This gear turns the upper half of a table robot through ±90°. One is needed a year. It runs dry, indoors.

It hangs under the inner ring of a bearing, and everything is measured from that ring's axis and lower face. The ring has a 70 mm bore, is 8 mm thick, and has four M4 clearance holes on an 82 mm circle; the screws pass down through the gear to nuts on 12 mm washers. On top of the ring lies a 6 mm spacer with a bore of 70.1 mm, which must be centred too.

The brass pinion has 20 teeth of module 1, 60 mm from the axis, and its teeth reach from the ring's lower face to 7 mm below. Peak torque on the gear is 0.85 N m.

A cable with its plug passes up the middle; the opening above is 38 mm. At 25 mm from the axis, midway between two of the ring's holes, an M3 screw must hang down to mark the home position.

A 60 mm centre distance and a 20-tooth pinion fix the gear at 100 teeth. Acetal runs dry against brass. At 0.85 N m the tooth force is 0.85 / 0.05 = 17 N, about 6 MPa at the root of a 6 mm face, so the plastic has ample strength.

The screws have clearance and cannot centre the gear. A spigot of 69.94 mm does, with 0.06 mm of play in the ring. It stands 11 mm high: through the ring's 8 mm and 3 mm into the spacer, so it centres both. A 1 mm chamfer leads it in.

Spigot and bore are turned in one chucking and the teeth hobbed on that bore, which keeps all three concentric. The bore is 38 mm, to match the opening above. The spigot is hollow at 63 mm, so the home screw's head sits inside it, in a tapped M3 hole.

The model, in CadQuery:

```python
"""Turret gear.

The origin lies on the axis, at the gear's underside; Z points up, and the ring's lower face is at Z = 6.
"""

from math import acos, cos, degrees, pi, radians, sin, tan
import cadquery as cq

M4_CLEAR = 4.5
MODULE, BACKLASH = 1, 0.12
RING_BORE = 70
RING_T = 8
RING_INNER_PCD = 82
SPACER_T = 6
LOOM_HOLE = 38
GEAR_TEETH = 100
GEAR_T = 6
SPIGOT_D, SPIGOT_BORE, SPIGOT_H = RING_BORE - 0.06, 63, RING_T + SPACER_T / 2  # it centres the gear in the bearing
HOME_AT = (0, -25)


def polar(r, angle):
    return r * cos(radians(angle)), r * sin(radians(angle))


def circle_of(pcd, count, first=0):
    return [polar(pcd / 2, first + k * 360 / count) for k in range(count)]


def gear_outline(teeth, module=MODULE):
    """Involute teeth of 20 degrees; one is centred on X."""
    pitch, pressure = module * teeth / 2, radians(20)
    base, tip, root = pitch * cos(pressure), pitch + module, pitch - 1.25 * module
    involute = lambda a: tan(a) - a
    half = lambda r: degrees((pi * module / 2 - BACKLASH) / (2 * pitch) + involute(pressure) - involute(acos(min(base / r, 1))))
    point = lambda r, angle: cq.Vector(*polar(r, angle))
    low = root + 0.25 * module
    radii, foot, edges = [low + (tip - low) * k / 4 for k in range(5)], half(low) + degrees(0.15 * module / root), []
    for middle in (k * 360 / teeth for k in range(teeth)):
        rise, fall = ([point(r, middle + side * half(r)) for r in radii[::-side]] for side in (-1, 1))
        after = middle + 360 / teeth
        edges += [
            cq.Edge.makeLine(point(root, middle - foot), rise[0]),
            cq.Edge.makeSpline(rise),
            cq.Edge.makeThreePointArc(rise[-1], point(tip, middle), fall[0]),
            cq.Edge.makeSpline(fall),
            cq.Edge.makeLine(fall[-1], point(root, middle + foot)),
            cq.Edge.makeThreePointArc(point(root, middle + foot), point(root, (middle + after) / 2), point(root, after - foot)),
        ]
    return cq.Wire.assembleEdges(edges)


TURRET_SCREWS = circle_of(RING_INNER_PCD, 4, 45)
SPIGOT_TOP = GEAR_T + SPIGOT_H
SPIGOT_OUTSIDE = [(SPIGOT_D / 2, GEAR_T), (SPIGOT_D / 2, SPIGOT_TOP - 1), (SPIGOT_D / 2 - 1, SPIGOT_TOP)]
SPIGOT_INSIDE = [(SPIGOT_BORE / 2, SPIGOT_TOP), (SPIGOT_BORE / 2, GEAR_T)]

spigot = (
    cq.Workplane("XZ")
    .polyline(SPIGOT_OUTSIDE + SPIGOT_INSIDE)
    .close()
    .revolve(360, (0, 0, 0), (0, 1, 0))
)

bores = (
    cq.Workplane("XY")
    .circle(LOOM_HOLE / 2)
    .pushPoints([HOME_AT])
    .circle(3 / 2)
    .pushPoints(TURRET_SCREWS)
    .circle(M4_CLEAR / 2)
    .extrude(GEAR_T)
)

gear = (
    cq.Workplane("XY")
    .add(gear_outline(GEAR_TEETH))
    .toPending()
    .extrude(GEAR_T)
    .union(spigot)
    .cut(bores)
)

result = gear
```
